Two equal arms, one above the other, let a mower's cutting head rise and fall while staying level. Design one piece that serves as both; the upper may be turned over.

Each arm joins two parallel 8 mm pins, 100 mm apart. The pins run in flanged plastic bushes pressed into 11 mm holes. Between the arm's sides stand the head's and the frame's cheeks, 102 mm over their outer faces; leave 2 mm each side for the bush flanges. The pin pairs are 32 mm apart in height, and a 14 mm spring runs diagonally between the two arms on the centreline.

The arms swing 24° both ways, and 26° up to a stop: a nose on each of the frame's cheeks, reaching 48 mm from the frame's pin, which the upper arm must meet 12 mm above the line through its pins. The cutting disc turns below: radius 100 mm, its rim's top 41 mm under the head's lower pin, its axis 54 mm beyond that pin.

An obstacle can pull an arm with 775 N. Wet and gritty. 6,000 a year.

The spring needs the middle free and the disc needs the space below, so the cross web has to keep to one edge. I make the arm an H-shaped blank of 3 mm 5052-H32, folded into a channel. It has two legs, 24 mm wide with round ends, joined by a web 24 mm long.

The web's outer face lies flush with the legs' edge. With the head at its normal top, the disc then passes 7.6 mm under it, and 5 mm at the stop. Turned over, the same arm has its web on top, away from the spring. It starts 38 mm from the frame's pin, so the stop's noses meet it over 10 mm of its length.

Beside the web, reliefs 3 mm wide run 8.5 mm into each leg, past the bend's outer radius of 7 mm, so the bends form without tearing the legs.

Each leg takes half the pull, 388 N. It is weakest at the reliefs, where 15.5 mm of its width is left, centred 4.25 mm off the line of pull. Tension and bending there add up to about 22 MPa. The holes are reamed after bending, so that opposite bushes line up.

CAD program (build123d, mm):

```python
"""Link arm. The web lies flush with the legs' edge, so that the cutting disc passes under it; a relief on each side frees its bends."""

from build123d import *

SHEET = 3
CHEEK_X = 51
ARM_L = 100
ARM_GAP = 2
BUSH_D = 11
ARM_W = 24
ARM_WEB = 24
ARM_RELIEF = (3, 7)
SIDES = (1, -1)


def shifted(points, inset):
    """An anticlockwise polygon with its sides moved inward, all alike or each by its own amount."""
    corners, out = [Vector(p) for p in points], []
    inset = inset if isinstance(inset, list) else [inset] * len(corners)
    for k, p in enumerate(corners):
        a, b = (p - corners[k - 1]).normalized(), (corners[(k + 1) % len(corners)] - p).normalized()
        q = p + (b * inset[k - 1] - a * inset[k]) / a.cross(b).Z
        out.append((q.X, q.Y))
    return out


def rounded(points, radii=0, inset=0):
    """A polygon with a radius at each corner."""
    points = shifted(points, inset) if inset else points
    radii = radii if isinstance(radii, list) else [radii] * len(points)
    if sum(a[0] * b[1] - a[1] * b[0] for a, b in zip(points, points[1:] + points[:1])) < 0:
        points, radii = points[::-1], radii[::-1]
    with BuildSketch() as sketch:
        Polygon(*points, align=None)
        for p, r in zip(points, radii):
            if r:
                fillet(sketch.vertices().sort_by_distance((*p, 0))[0], r)
    return sketch.sketch


def folded(path, t, r=None):
    """The section of a bent sheet that lies to the left of path, with an inside radius r."""
    r, line = r or t + (t >= 3), [Vector(p) for p in path]
    left = [Vector(0, 0, 1).cross((b - a).normalized()) for a, b in zip(line, line[1:])]
    mitres = [left[0], *[(a + b) / (1 + a.dot(b)) for a, b in zip(left, left[1:])], left[-1]]
    outside = [a.cross(b).Z > 0 for a, b in zip(left, left[1:])]
    far = [((p + m * t).X, (p + m * t).Y) for p, m in zip(line, mitres)]
    return rounded(list(path) + far[::-1], [0, *[r + t * o for o in outside], 0, 0, *[r + t * (not o) for o in outside[::-1]], 0])


def holes(plane, points, d, depth=12):
    """Holes through the part that is being built, square to plane and reaching depth to each side of it."""
    with Locations(plane), Locations(*points):
        Cylinder(d / 2, 2 * depth, mode=Mode.SUBTRACT)


ARM_X = CHEEK_X + ARM_GAP + SHEET

edge, (w, depth) = -ARM_W / 2, ARM_RELIEF
with BuildPart() as part:
    with BuildSketch(Plane.YZ.offset(-ARM_X), Plane.YZ.offset(ARM_X - SHEET)):
        SlotCenterToCenter(ARM_L, ARM_W)
        with Locations((0, edge)):
            Rectangle(ARM_WEB + 2 * w, 2 * depth, mode=Mode.SUBTRACT)
        with Locations(*[(s * (ARM_WEB + w) / 2, edge + depth) for s in SIDES]):
            Circle(w / 2, mode=Mode.SUBTRACT)
    extrude(amount=SHEET)
    extrude(Plane.XZ * folded([(-ARM_X, 0), (-ARM_X, edge), (ARM_X, edge), (ARM_X, 0)], SHEET), ARM_WEB / 2, both=True)
    holes(Plane.YZ, [(s * ARM_L / 2, 0) for s in SIDES], BUSH_D, 60)

result = part.part
```
